Design a sliding trigger for a pistol grip, worked by one finger, sometimes gloved. It travels 4 mm straight back and must return unaided.

The datum is the centre of its back face at rest. It passes through a window 22.4 mm high and 16.4 mm wide, whose front edge is about 10 mm ahead. Ribs round the window stop it 2 mm ahead of the datum, and others 4 mm behind. A guide slot, 3.0 mm high and 12.2 mm wide, lies 10.8 mm above centre and 11.5 to 12.7 mm behind. A switch plunger waits 12.5 mm below centre, 3 mm behind; it needs 1 mm of push at 1.5 N, and the switch's body is at 4.5 mm. The return spring is 6 mm outside and 5 mm inside, on the centre line. Its fixed end is 7.5 mm behind, and it needs 15 mm of length at rest (3.3 N, rising to 5.2 N).

It may stand 45 mm ahead of the datum. 3,000 a year, dry and unlubricated.

Acetal slides on nylon ribs without grease, so the trigger is moulded in it, in red. The mould parts at the lip and the core pulls from the back, so no slide is needed.

The body is 22 x 16 mm, with 0.2 mm of play a side in the window. Its front leans from about 32 mm ahead at the top to about 21 mm at the bottom, with a shallow hollow for the finger. A 2 mm lip round the back meets the stops both ways.

A push above or below centre would tilt a short block, so a tail 2.8 x 12 mm runs 14 mm back through the guide slot. Below, the lip grows into a toe 5 mm wide that reaches 15 mm from centre and covers the plunger.

The inside is cored to 1.8 mm walls, with one web down the middle. The leaning front thins to about 1.6 mm in its upper part, and to 1.2 mm at its rounded top edge. A notch in the web seats the spring 7.5 mm deep, which gives it its 15 mm, and a tongue 4.4 mm wide stands inside the coil to centre it.

CAD program (CadQuery, mm):

```python
"""Trigger."""

import cadquery as cq

RIB_DRAFT = 0.6
TRIGGER_H = 22
TRIGGER_W = 16
TRIGGER_X = (99, 111, 131.5)
TRIGGER_WALL = 1.8
TRIGGER_LIP = 2
TRIGGER_RIM = 3
TAIL = (14, 2.8, 12)
TAIL_Y = 10.8
TOE = (4, 5)
SPRING_X = (124, 139)


def trigger_block(inset):
    """The trigger's outside, or inset from it its hollow; it stands on its back, at x = 0."""
    tip, chin, rear = TRIGGER_X
    finger = (  # the finger's hollow
        cq.Workplane("XY")
        .moveTo(tip - rear - 3 + inset * 1.15, TRIGGER_H / 2 + 1)
        .sagittaArc((chin - rear + inset * 1.05, -TRIGGER_H / 2 - 1), 1.5)
        .lineTo(-50, -TRIGGER_H / 2 - 1)
        .lineTo(-50, TRIGGER_H / 2 + 1)
        .close()
        .extrude(TRIGGER_W, both=True)
    )
    body = (
        cq.Workplane("ZY")
        .rect(TRIGGER_W - 2 * inset, TRIGGER_H - 2 * inset)
        .extrude(rear + 5 - tip, taper=0.6)
        .cut(finger)
    )
    body = body.faces("<X").edges(">Z or <Z").fillet(6 - inset)
    if not inset:
        body = body.faces(">Y or <Y").edges().filter(lambda e: e.Center().x < -1).fillet(2)
    return body


def trigger_hollow():
    # Hollow, less the web that seats the spring
    seat = SPRING_X[0] - TRIGGER_X[2]
    notch = [(0, -3.7), (seat, -3.5), (seat, -2.2), (seat + 3, -2)]
    web = (
        cq.Workplane("XZ")
        .polyline([(0, -0.6), (0, 0.6), (-35, 0.95), (-35, -0.95)])
        .close()
        .extrude(TRIGGER_H, both=True)
    )
    spring_seat = (
        cq.Workplane("XY")
        .polyline(notch + [(x, -y) for x, y in notch[::-1]])
        .close()
        .extrude(2, both=True)
    )
    return trigger_block(TRIGGER_WALL).cut(web.cut(spring_seat))


def trigger_outside():
    lip = (  # lip that stops it both ways
        cq.Workplane("YZ")
        .rect(TRIGGER_H + TRIGGER_RIM, TRIGGER_W + TRIGGER_RIM)
        .extrude(-TRIGGER_LIP)
        .edges("|X")
        .fillet(3)
    )
    toe = (
        cq.Workplane("YZ", origin=(0, -TRIGGER_H / 2, 0))
        .rect(2 * TOE[0], TOE[1])
        .extrude(-TRIGGER_LIP)
        .edges("|X")
        .fillet(1)
    )
    tail = (
        cq.Workplane("YZ", origin=(0, TAIL_Y, 0))
        .rect(*TAIL[1:])
        .extrude(TAIL[0], taper=RIB_DRAFT)
    )
    return trigger_block(0).union(lip.union(toe)).union(tail)


result = trigger_outside().cut(trigger_hollow())
```
